Needed: the front ring that keeps the glass in a round motorcycle mirror. Datum: the plane of the housing's mouth, depths inward.

The housing's bore has a 49.5 mm radius down to 1 mm depth; behind that bead is a groove of 50.2 mm radius, from about 1.5 to 1.8 mm. From there the wall slopes evenly in, back to 49.5 mm radius at 6.2 mm depth. Its plated lip is an R2.5 round that meets the mouth plane at 49.5 mm radius, and your face has to carry that round on. The lip must not be stretched.

The glass is 97 mm across, convex toward the rider at 1,200 mm radius, with its edge at 4 mm depth. Rubber pushes it forward against you. At least 94 mm of it must stay visible.

It goes in by hand, and a workshop must be able to take it out and refit it. It faces the sun all its life. 20,000 a year.

Since the lip may not stretch, the ring has to give. It is slit, 1 mm wide, sprung in from one end and prised out at the slit. Once in, it cannot shrink out: closing the slit takes only 1 / 2π = 0.16 mm off the radius, while the barb reaches 0.6 mm behind the bead.

It is injection moulded in black ASA, which keeps its colour in the sun. The window is 95 mm, 1 mm over the least allowed, and leaves a land 1 mm wide on the glass. The front follows the lip's R2.5, with 0.3 mm breaks at its corners.

The mould parts on the barb's crest. Opposite the slit, a flat 0.75 mm deep crosses the barb for the gate, so that its stub stays clear of the housing. The flat is 17 mm long, which leaves about 94% of the barb whole.

The part in CadQuery (millimetres):

```python
"""Rim."""

import cadquery as cq

HEAD_R = 52
LIP_R = 2.5
MOUTH_R = 49.5
BEAD_L = 1
BARB = 0.6
BARB_RAMP = 0.4
CREST_L = 0.4
GLASS_D = 97
GLASS_CURVE = 1200
WINDOW_D, RIM_DEPTH, RIM_PLAY, RIM_EDGE = 95, 4, 0.1, 0.3  # its face runs on from the lip's round; UN R81 asks for a window of 94
RIM_SLIT = 1  # the rim is sprung in by hand from one end and prised out there; its ends butt before the barb can leave the groove
GATE_SINK = 0.75  # a flat across the barb, opposite the slit, keeps the gate's vestige off the shell
GLASS_Z = RIM_DEPTH - (GLASS_D / 2) ** 2 / (2 * GLASS_CURVE)  # crown of the glass
WINDOW_Z = GLASS_Z + (WINDOW_D / 2) ** 2 / (2 * GLASS_CURVE)  # where the rim's inner edge lies on it
CREST_Z = BEAD_L + BARB_RAMP
GATE_X = MOUTH_R + BARB - GATE_SINK  # the rim's gate flat, from its axis

window, land = WINDOW_D / 2, MOUTH_R - RIM_PLAY
section = (
    cq.Sketch()
    .polygon([
        (window, WINDOW_Z), (window + 0.1, 0), (land - 0.1, 0), (land, BEAD_L - RIM_PLAY * BARB_RAMP / BARB), (MOUTH_R + BARB, CREST_Z),
        (MOUTH_R + BARB, CREST_Z + CREST_L), (land - 0.1, RIM_DEPTH), (GLASS_D / 2, RIM_DEPTH), (window, WINDOW_Z),
    ])
    .push([(HEAD_R - LIP_R, LIP_R + RIM_DEPTH / 2)])
    .slot(RIM_DEPTH, 2 * LIP_R, 90, mode="i")
    .reset()
    # both ends of the lip's round
    .vertices(cq.selectors.BoxSelector((window, -1, -1), (land - 0.05, LIP_R, 1)))
    .fillet(RIM_EDGE)
    .reset()
)
rim = cq.Workplane("XZ").placeSketch(section).revolve(360, (0, 0, 0), (0, 1, 0))

slit = cq.Workplane("XY", origin=(land, 0, 0)).box(4 * LIP_R, RIM_SLIT, 2 * RIM_DEPTH, centered=(True, True, False))
gate = cq.Workplane("XY", origin=(-GATE_X - 2 * LIP_R, 0, -RIM_DEPTH)).box(
    2 * LIP_R, 2 * HEAD_R, 3 * RIM_DEPTH, centered=(False, True, False)
)

result = rim.cut(slit).cut(gate)
```
